Design the main half of a piston for a 10 mm bore, with up to 0.7 MPa on either side, or 46 N. Zero is its rear face; forwards is positive.

It sits on a 3.96 mm stainless rod that has a groove 3.5 mm across from -1.5 to -0.5 mm. It must lock there for good, with no loose parts. A urethane bumper of 8 mm outside and 4.6 mm bore stretches over whatever projects rearwards, which may be up to 5.4 mm thick.

It carries a double-acting seal, 10 x 6.5 x 1.4 mm, and a brittle ring magnet, 9.5 x 7.1 x 2.5 mm. A flat disc fixed to the rod closes the front at 6 mm and must not squeeze the magnet. A 3.8 x 1 mm O-ring must stop air creeping along the rod. The seal alone should touch the bore. 6,000 a year, greased, 5 to 50 °C.

Locking onto a groove without extra parts suggests swaging, so the piston is turned from 6061 in the soft T4 temper. A collar 5.4 mm across and 1.5 mm long hangs behind it, and its last millimetre is squeezed into the groove. The groove's shoulder then carries 46 / 2.7 = 17 MPa.

The head is 9.8 mm across, 0.1 mm clear of the bore all round. Its seal groove is 1.8 mm wide with a 6.5 mm floor, between lands of 0.8 mm.

In front, a 7 mm stem carries the magnet. It is 2.6 mm long against the magnet's 2.5 mm, so the closing disc bears on the stem and leaves the magnet 0.1 mm free.

A pocket in the stem's end, 5.6 mm across and 1.4 mm deep, holds the O-ring. Its 0.8 mm of radial room squeezes the 1 mm cord by about a fifth.

The part in CadQuery (millimetres):

```python
"""Piston."""

from math import sqrt
import cadquery as cq

BORE = 10
ROD_D = 4
EDGE = 0.2  # broken edges
PISTON_SEAL_BORE = 6.5
PISTON_D, PISTON_LAND = 9.8, 0.8
PISTON_GROOVE_W = 1.8
STEM_D = 7
GASKET_POCKET_D, GASKET_POCKET_L = 5.6, 1.4
MAGNET_L = 2.5
MAGNET_PLAY = 0.1  # the closing disc bears on the stem, not on the magnet
COLLAR_D, COLLAR_L = 5.4, 1.5
SWAGE_D, SWAGE_W = 3.5, 1  # the rod's groove, into which the collar is swaged
PISTON_HEAD_L = 2 * PISTON_LAND + PISTON_GROOVE_W
STEM_L = MAGNET_L + MAGNET_PLAY
PISTON_L = PISTON_HEAD_L + STEM_L


def collar(swaged):
    """Half the section of a collar that hangs below z = 0, from the bore outward. Swaging keeps its volume."""
    if not swaged:
        return [(ROD_D / 2, -COLLAR_L), (COLLAR_D / 2, -COLLAR_L), (COLLAR_D / 2, 0)]
    tip, knee = sqrt(COLLAR_D**2 - ROD_D**2 + SWAGE_D**2) / 2, SWAGE_W - COLLAR_L
    return [(ROD_D / 2, knee), (SWAGE_D / 2, knee), (SWAGE_D / 2, -COLLAR_L), (tip, -COLLAR_L), (tip, knee), (COLLAR_D / 2, knee), (COLLAR_D / 2, 0)]


swaged = True

floor = PISTON_L - GASKET_POCKET_L
half = [*collar(swaged), (PISTON_D / 2, 0), (PISTON_D / 2, PISTON_HEAD_L), (STEM_D / 2, PISTON_HEAD_L), (STEM_D / 2, PISTON_L),
        (GASKET_POCKET_D / 2, PISTON_L), (GASKET_POCKET_D / 2, floor), (ROD_D / 2, floor)]
groove = (
    cq.Workplane("XY", origin=(0, 0, PISTON_LAND))
    .circle(BORE / 2)
    .circle(PISTON_SEAL_BORE / 2)
    .extrude(PISTON_GROOVE_W)
)
piston = (
    cq.Workplane("XZ")
    .polyline(half)
    .close()
    .revolve(360, (0, 0, 0), (0, 1, 0))
    .faces(">Z")
    .edges()
    .chamfer(EDGE)
    .edges("%CIRCLE")
    .edges(cq.selectors.RadiusNthSelector(-1))  # both rims of the head
    .chamfer(EDGE)
    .cut(groove)
)

result = piston
```
